A generator's voltage regulator is built on a circuit board and sealed with liquid resin. This part holds both and bolts the module to the generator.

- Mounting: four M4 screws with 9 mm washers and lock nuts, 143 x 93 mm apart, tightened to 0.5 N m. The mounting face is the height datum.
- Board: 150.2 x 100.2 x 1.6 mm, with a 9.7 mm square notch in each corner, rounded to 6.1 mm radius at its inner corner. Its top lies at 11 mm.
- Screw heads hang 3.2 mm below the board.
- Supports may touch the board's edge and these free spots, from its centre: (-43, -39), (-3, -39), (32, -39), (-47, 38), (-9, 38), (-31, -12), (47, 15), (47, -22).
- Resin is poured to 15.5 mm and must bond.
- Module mass 720 g, on a shaking machine.
- Air to 40 °C; the floor may run 30 K hotter.
- Room: 175 x 120 mm.
- 20,000 a year.

The tray must be tight to liquid resin and carry four screw loads, so it is one moulding in ABS V0, to which polyurethane bonds. It measures 155 x 105 x 16.5 mm. The rim stands 1 mm above the resin.

Walls and floor are 1.8 mm. Inside and outside lean together at 1° draft, so the wall stays even, and the tool parts at the rim.

The board's corner notches leave room for bosses with 5 mm holes. At 0.5 N m a screw pulls about 0.5 / (0.2 x 0.004) = 625 N. Under a 9 mm washer that is about 14 MPa, or less by the lock nut's drag. ABS at up to 70 °C creeps under this and the pull fades, so it is the lock nuts that keep the screws from shaking loose. Round feet 3.5 mm high lift the floor off the generator.

Twelve edge ledges and eight 2.4 mm posts carry the board 4.1 mm above the floor, which leaves 0.9 mm under the screw heads. Six shallow flutes on each long side give a grip.

The model, in FreeCAD:

```python
"""Tray."""

import math

import FreeCAD as App
import Part
from FreeCAD import Vector

DRAFT = 1
TRAY_L, TRAY_W, TRAY_H, TRAY_R, WALL, EDGE_R = 155, 105, 16.5, 6, 1.8, 0.5
FOOT_D, FOOT_H, MOUNT_D = 10.8, 3.5, 5
MOUNT_L, MOUNT_W = TRAY_L - 2 * TRAY_R, TRAY_W - 2 * TRAY_R
BOSS, BOSS_R = 11.5, 5.5
PIT_D, PIT_OFF, PIT_DEPTH = 1.6, 3.7, 4
FLUTES, FLUTE_X, FLUTE_PITCH, FLUTE_R, FLUTE_DEPTH = 6, 59.5, 1.8, 0.9, 0.4
FLOOR_Z = FOOT_H + WALL
LEDGE_L, LEDGE_T, LEDGE_PITCH = 3, 1.2, 40
POST_D, POSTS = 2.4, [(-43, -39), (-3, -39), (32, -39), (-47, 38), (-9, 38), (-31, -12), (47, 15), (47, -22)]
BOARD_T = 1.6
BOARD_TOP = 11
BOARD_Z = BOARD_TOP - BOARD_T

SLOPE = math.tan(math.radians(DRAFT))
QUADRANTS = [(1, 1), (-1, 1), (-1, -1), (1, -1)]


def rounded_rectangle(length, width, radius, z):
    """A centred rectangle with round corners, at height z."""
    x, y = length / 2 - radius, width / 2 - radius
    arcs = [
        Part.makeCircle(radius, Vector(sx * x, sy * y, z), Vector(0, 0, 1), 90 * i, 90 * (i + 1))
        for i, (sx, sy) in enumerate(QUADRANTS)
    ]
    edges = []
    for i in range(4):
        edges += [Part.makeLine(arcs[i - 1].Vertexes[-1].Point, arcs[i].Vertexes[0].Point), arcs[i]]
    return Part.Wire(edges)


def tray_room(z, gap=0):
    """The room between the tray's walls and bosses, less a gap all round."""
    x, y = TRAY_L / 2 - WALL - gap, TRAY_W / 2 - WALL - gap
    u, v = TRAY_L / 2 - BOSS - gap, TRAY_W / 2 - BOSS - gap
    r = BOSS_R + gap
    m = r * (1 - math.sqrt(0.5))  # from the boss's square corner to the middle of its arc
    corners = []
    for sx, sy in QUADRANTS:
        points = [(x, v), (u + r, v), (u + m, v + m), (u, v + r), (u, y)]
        corner = [Vector(sx * px, sy * py, z) for px, py in points]
        if sx != sy:
            corner.reverse()
        corners.append(corner)
    edges = []
    for i, (a, b, mid, c, d) in enumerate(corners):
        edges += [
            Part.makeLine(corners[i - 1][-1], a),
            Part.makeLine(a, b),
            Part.Arc(b, mid, c).toShape(),
            Part.makeLine(c, d),
        ]
    return Part.Wire(edges)


def rectangle(x, y, length, width, z):
    """A rectangle centred on x, y, at height z."""
    a, b = length / 2, width / 2
    return Part.makePolygon([
        Vector(x - a, y - b, z),
        Vector(x + a, y - b, z),
        Vector(x + a, y + b, z),
        Vector(x - a, y + b, z),
        Vector(x - a, y - b, z),
    ])


def make_ledge(x, y, length, width):
    """A drafted ledge from the floor up to the board."""
    inset = 2 * (BOARD_Z - FLOOR_Z) * SLOPE
    return Part.makeLoft([
        rectangle(x, y, length, width, FLOOR_Z),
        rectangle(x, y, length - inset, width - inset, BOARD_Z),
    ], True, True)


def edges_at(shape, z):
    """The edges whose centres lie at height z."""
    return [e for e in shape.Edges if abs(e.CenterOfMass.z - z) < 1e-3]


def make_tray():
    inset = (TRAY_H - FOOT_H) * SLOPE
    tray = Part.makeLoft([
        rounded_rectangle(TRAY_L - 2 * inset, TRAY_W - 2 * inset, TRAY_R - inset, FOOT_H),
        rounded_rectangle(TRAY_L, TRAY_W, TRAY_R, TRAY_H),
    ], True, True)
    tray = tray.makeFillet(EDGE_R, edges_at(tray, TRAY_H))

    room = Part.makeLoft([
        tray_room(FLOOR_Z, (TRAY_H - FLOOR_Z) * SLOPE),
        tray_room(TRAY_H),
    ], True, True)
    tray = tray.cut(room)
    tray = tray.makeFillet(EDGE_R, edges_at(tray, FLOOR_Z))

    feet, holes = [], []
    for sx, sy in QUADRANTS:
        x, y = sx * MOUNT_L / 2, sy * MOUNT_W / 2
        feet.append(Part.makeCone(FOOT_D / 2 - FOOT_H * SLOPE, FOOT_D / 2, FOOT_H, Vector(x, y, 0)))
        holes.append(Part.makeCone(MOUNT_D / 2 + TRAY_H * SLOPE, MOUNT_D / 2, TRAY_H, Vector(x, y, 0)))
        for off in (-PIT_OFF, PIT_OFF):
            pit = Vector(x + sx * off, y - sy * off, TRAY_H - PIT_DEPTH)
            holes.append(Part.makeCone(PIT_D / 2 - PIT_DEPTH * SLOPE, PIT_D / 2, PIT_DEPTH, pit))
    tray = tray.multiFuse(feet).removeSplitter()
    tray = tray.cut(holes)

    # ledges and posts carry the board
    supports = []
    for side in (-1, 1):
        for i in range(4):
            supports.append(make_ledge((i - 1.5) * LEDGE_PITCH, side * (TRAY_W - WALL - LEDGE_L) / 2, LEDGE_T, LEDGE_L))
        for y in (-LEDGE_PITCH / 2, LEDGE_PITCH / 2):
            supports.append(make_ledge(side * (TRAY_L - WALL - LEDGE_L) / 2, y, LEDGE_L, LEDGE_T))
    post_h = BOARD_Z - FLOOR_Z
    for x, y in POSTS:
        supports.append(Part.makeCone(POST_D / 2, POST_D / 2 - post_h * SLOPE, post_h, Vector(x, y, FLOOR_Z)))
    tray = tray.multiFuse(supports).removeSplitter()

    flute_h = 2 * (TRAY_H - FOOT_H) + 1
    for side in (-1, 1):  # grip flutes, leaning with the wall
        axis = Vector(0, side * math.sin(math.radians(DRAFT)), math.cos(math.radians(DRAFT)))
        for i in range(FLUTES):
            x = FLUTE_X + (i - (FLUTES - 1) / 2) * FLUTE_PITCH
            centre = Vector(x, side * (TRAY_W / 2 + FLUTE_R - FLUTE_DEPTH), TRAY_H)
            tray = tray.cut(Part.makeCylinder(FLUTE_R, flute_h, centre - axis * (flute_h / 2), axis))
    return tray


result = make_tray()
Part.show(result)
```
